In a micro servo's gear train this gear runs loose on the output shaft, which is 1.785 mm thick there, and turns about ten times as fast as it: 1,510 rpm. It carries up to 21 mN·m. Yearly quantity 5,000.

Zero is the top of a 2.6 mm shim round the shaft. Both neighbours turn on a pin 5.3 mm away:
- the driver, a 9-tooth pinion of module 0.2, 20°, shifted +0.5, free for meshing from 0.45 to 1.30; below it sits its own wheel, 5.85 mm across, up to 0.45
- the driven wheel, 40 teeth, module 0.2, 25°, shifted -0.5, from 1.45 to 2.65.

The output wheel's underside is at 2.80. Leave 0.03 mm of play at both ends, and 0.15 mm between wheels that pass each other. Grease is provided.

The 5.3 mm centres fix the teeth: 44 against the driver's 9, and 13 against the driven wheel's 40. Wheel and pinion are moulded as one piece in 16MnCr5 and hardened.

The driver's own wheel is in the way below 0.45, so this wheel can't sit on the shim. A hub 2.4 mm across and 0.57 mm long lifts it to 0.60, which leaves the 0.15 mm gap, and the hub's end is the lower thrust face. The wheel is 0.7 mm thick. The pinion reaches 2.65, and a 2.25 mm collar stands 0.12 mm above its teeth to run against the output wheel.

The large bore is the hard part. Shifting the pinion outward by half a module brings its root circle to 2.3 mm, so 0.25 mm of steel remains round the 1.8 mm hole. The tooth force is 21 / 1.3 = 16 N, about 170 MPa at the roots with a form factor of 0.4. After hardening, the bore is honed and both ends are ground.

The model, in build123d:

```python
"""Second gear. z = 0 is the wheel's underside, 0.60 above the top of the shim."""

import math
from build123d import *

length = 20
tier_z = 20.5
edge_break = 0.1
stages = [(0.15, 9, 38, 0.5, 20, 0.03, 0.5), (0.2, 9, 44, 0.5, 20, 0.03, 0.7), (0.2, 13, 40, 0.5, 25, 0.02, 1.2), (0.25, 10, 32, 0.4, 25, 0.035, 2.2)]
pinion_addendum = 0.9
wheel_gap = 0.15
end_play = 0.03
centres = [m * (pinion + wheel) / 2 for m, pinion, wheel, *_ in stages]
centres[3] = centres[2]  # the last mesh is spread to suit the others, which thickens its wheel's teeth
faces = [face for *_, face in stages]
second_bore, hub_d, collar_ds = 1.8, 2.4, (1.45, 2.25, 2)  # hub and collars are the gears' thrust faces
upper_bearing = (5, 8, 2.5, 5.8, 7.2)  # bore, outside, width, inner ring's outside, outer ring's bore
shim_t = 0.2
upper_bearing_z = tier_z - upper_bearing[2]
wheel_z = [upper_bearing_z - sum(face + wheel_gap for face in faces[k:]) for k in range(4)]
deck_z = wheel_z[0] - wheel_gap
shoulder_z = deck_z + shim_t + end_play
UP = (Align.CENTER, Align.CENTER, Align.MIN)
DOWN = (Align.CENTER, Align.CENTER, Align.MAX)


def level(z):
    return Plane.XY.offset(z)


def polar(r, degrees, x=0, y=0):
    return x + r * math.cos(math.radians(degrees)), y + r * math.sin(math.radians(degrees))


def involute(angle):
    return math.tan(angle) - angle


def gear_outline(stage, wheel):
    """Involute teeth with round roots. Pinions are shifted outward; wheels as far as the centre distance asks, and are thinned by the backlash."""
    m, pinion_teeth, wheel_teeth, pinion_shift, pressure_angle, backlash, _ = stages[stage]
    alpha, pair = math.radians(pressure_angle), (pinion_teeth + wheel_teeth) / 2
    wheel_shift = (involute(math.acos(m * pair * math.cos(alpha) / centres[stage])) - involute(alpha)) * pair / math.tan(alpha) - pinion_shift
    teeth, shift, addendum, play = (wheel_teeth, wheel_shift, 1, backlash) if wheel else (pinion_teeth, pinion_shift, pinion_addendum, 0)
    pitch_r, step = m * teeth / 2, 360 / teeth
    base_r, tip_r, root_r = pitch_r * math.cos(alpha), pitch_r + m * (addendum + shift), pitch_r - m * (1.25 - shift)
    foot_r = root_r + 0.25 * m
    radii = [foot_r + (tip_r - foot_r) * t for t in ((0, 0.5, 1) if teeth > 35 else (0, 0.15, 0.35, 0.65, 1))]  # a strongly curved flank takes two arcs

    def half(r):
        thickness = m * (math.pi / 2 + 2 * shift * math.tan(alpha)) - play
        return math.degrees(thickness / (2 * pitch_r) + involute(alpha) - involute(math.acos(min(1, base_r / r))))

    with BuildSketch() as s:
        with BuildLine():
            for a in (k * step for k in range(teeth)):
                for side in (-1, 1):
                    flank = [polar(r, a + side * half(r)) for r in radii]
                    for k in range(0, len(flank) - 1, 2):
                        ThreePointArc(*flank[k:k + 3])
                ThreePointArc(*[polar(tip_r, a + side * half(tip_r)) for side in (-1, 0, 1)])
                ThreePointArc(polar(foot_r, a + half(foot_r)), polar(root_r, a + step / 2), polar(foot_r, a + step - half(foot_r)))
        make_face()
    return s.sketch


def pinion_blank(stage, height):
    """A pinion on z = 0, with its teeth chamfered at the upper end, which slides into mesh."""
    m, teeth, _, shift, *_ = stages[stage]
    top_r = m * (teeth / 2 + pinion_addendum + shift) - edge_break
    with BuildPart() as p:
        extrude(gear_outline(stage, wheel=False), height, dir=(0, 0, 1))
        Cone(top_r + height, top_r, height, align=UP, mode=Mode.INTERSECT)
    return p.part


bore = second_bore
stock = 0
stage = 1
bore = bore
stock = stock
hub = wheel_z[1] - shoulder_z

foot, height = 0 if hub else -stock, faces[stage] + wheel_gap + faces[stage + 1]
with BuildPart() as p:
    extrude(level(foot) * gear_outline(stage, wheel=True), faces[stage] - foot, dir=(0, 0, 1))
    add(pinion_blank(stage + 1, height))
    Cylinder(collar_ds[stage] / 2, height + wheel_gap - end_play + stock, align=UP)
    if hub:
        Cylinder(hub_d / 2, hub + stock, align=DOWN)
    Cylinder(bore / 2, length, mode=Mode.SUBTRACT)

result = p.part
```
